Between the four poles of a plug-in relay, 500,000 of which are made a year, arcs at 10 A and 250 V AC must not cross to the next pole. This part slides in from the front over the base's deck; in mm from the deck, midway between the centres of the closed round ends of two 1.3 wide slots for it, open to the front, at y ±6.6 where the base is 3.6 thick over a 0.6 deep rebate, x forward, the contact tags stand at x -1.9 and -6, y ±2.2 and ±6.6, 2.6 wide and 4.6 high, with 0.9 wide, 1 deep grooves between them. It passes a moving carrier's fins (outer faces y ±7.8, down to z 8, swinging between x -5.3 and -3.8), bears the flag's round foot, 1 across and 1.1 wide, at (-0.85, 7.3, 12.2), and stops the test tappet's heel at z 12.9, y 4.5, while the cover leaves 0.9 in front and 18.4 across at the fins.

Neighbouring tags are only 1.8 mm apart, so each gap gets a wall. Three partitions, 0.8 mm thick at the root, grow rearward from a 1 mm front wall. They reach past the rear row of tags, rise to 6.9 mm, which is 2.3 mm above the tags, and dip 0.9 mm into the base's grooves, so no straight slit stays open under them.

One PA6 V0 moulding does this and two smaller jobs. The front wall is 12.9 mm high, where the tappet's heel has to stop. A cradle behind its top edge holds the flag's foot with 0.05 mm of play on each side. Two 1.2 mm pegs enter the base's slots and are heat-staked underneath.

Two side guards, 0.6 mm thick and notched from above, flank the carrier's fins. They flare by 0.4 mm toward their free ends. That gives 0.5 mm of room on each side as they start over the fins, where straight ones would have 0.1 mm.

The model, in build123d:

```python
"""Arc barrier. Origin on the deck, at the inner face of its wall, 0.5 behind the brief's datum on the pegs' axes. It slides in from the front once the contacts are set."""

from build123d import *

DRAFT = 0.5
PLAY = 0.1  # of mouldings that move in each other
ON_FLOOR, HANGING = (Align.CENTER, Align.CENTER, Align.MIN), (Align.CENTER, Align.CENTER, Align.MAX)
BLADE_L = 6.4
POLE_PITCH = 4.4
BETWEEN_POLES = [-POLE_PITCH, 0, POLE_PITCH]
BASE_T = 4.2
REBATE = 0.6
DECK = BLADE_L + BASE_T
RIB_T = 0.8
GROOVE = 1
MAGNET_X, CORE_Z = -10.5, 23.3
YOKE_L = 15
YOKE_H = 10
HINGE_X, HINGE_Z, STROKE = MAGNET_X + YOKE_L, CORE_Z + YOKE_H, 2.2
AT_REST = Location((HINGE_X, 0, HINGE_Z), (0, -STROKE, 0))
CARRIER_BOTTOM = -8.4
BLOCK_X = 5.3
LEDGE_T = 1.2
LEDGE_Z = CARRIER_BOTTOM + LEDGE_T
BARRIER_X, BARRIER_T, BARRIER_W, BARRIER_H, GUARD_H, GUARD_L, GUARD_T, GUARD_FLARE = 11, 1, 17, 12.9, 4.2, 5.8, 0.6, 0.4
PARTITION_L, PARTITION_H, NOTCH_X, NOTCH_W = 6.4, 6.9, 7.3, 1.6
PEG_D, PEG_Y, PEG_HEAD_D, PEG_HEAD_H = 1.2, 6.6, 2.2, 0.45
FLAG_Y = 7.3
FLAG_Z = 22.8
FLAG_W = 1.1
KNUCKLE_D = 1
KNUCKLE = (AT_REST * Pos(BLOCK_X + (KNUCKLE_D + PLAY) / 2, FLAG_Y, LEDGE_Z - LEDGE_T / 2)).position
FLAG_X = KNUCKLE.X


def stake_head(stud_d, head_d, head_h, headed):
    """Diameter and height of a stud's end: its head, or the plain length that the head is formed from."""
    return (head_d, head_h) if headed else (stud_d, head_h * (head_d / stud_d) ** 2)


headed = True

with BuildPart() as barrier:
    Box(BARRIER_T, BARRIER_W, BARRIER_H, align=(Align.MIN, Align.CENTER, Align.MIN))
    with BuildSketch(Plane.YZ) as partitions:  # between the poles, and down into the base's grooves
        with Locations(*[(y, PARTITION_H) for y in BETWEEN_POLES]):
            Rectangle(RIB_T, PARTITION_H + GROOVE - 0.1, align=(Align.CENTER, Align.MAX))
    extrude(amount=-PARTITION_L, taper=DRAFT)
    extrude(partitions.sketch, BARRIER_T)
    for side in (-1, 1):  # guards, which flare to pass the carrier's fins
        with BuildSketch(Plane.XY.offset(BARRIER_H - GUARD_H)):
            Polygon(*[(x, side * (BARRIER_W / 2 + y)) for x, y in
                      ((0, 0), (-GUARD_L, GUARD_FLARE), (-GUARD_L, GUARD_FLARE - GUARD_T), (0, -GUARD_T))][::side], align=None)
        extrude(amount=GUARD_H)
    with BuildSketch(Plane.XZ):  # notches in the guards, beside the fins, which swing inside them
        with Locations((NOTCH_X - BARRIER_X, BARRIER_H)):
            SlotOverall(5, NOTCH_W, rotation=90)
    extrude(amount=BARRIER_W, both=True, mode=Mode.SUBTRACT)
    with Locations((0, BARRIER_W / 2, BARRIER_H)):  # cradle in which the flag rocks
        Box(1.5, 2.4, 2.3, align=Align.MAX)
    with BuildSketch(Plane.XZ.offset(-FLAG_Y)):
        with Locations((FLAG_X - BARRIER_X, FLAG_Z - DECK + 2)):
            SlotCenterToCenter(4, KNUCKLE_D + PLAY, rotation=90)
    extrude(amount=(FLAG_W + PLAY) / 2, both=True, mode=Mode.SUBTRACT)
    head_d, head_h = stake_head(PEG_D, PEG_HEAD_D, PEG_HEAD_H, headed)
    with Locations(*[(BARRIER_T / 2, y, REBATE - BASE_T) for y in (-PEG_Y, PEG_Y)]):
        Cylinder(PEG_D / 2, BASE_T - REBATE, align=ON_FLOOR)
        Cylinder(head_d / 2, head_h, align=HANGING)

result = barrier.part
```
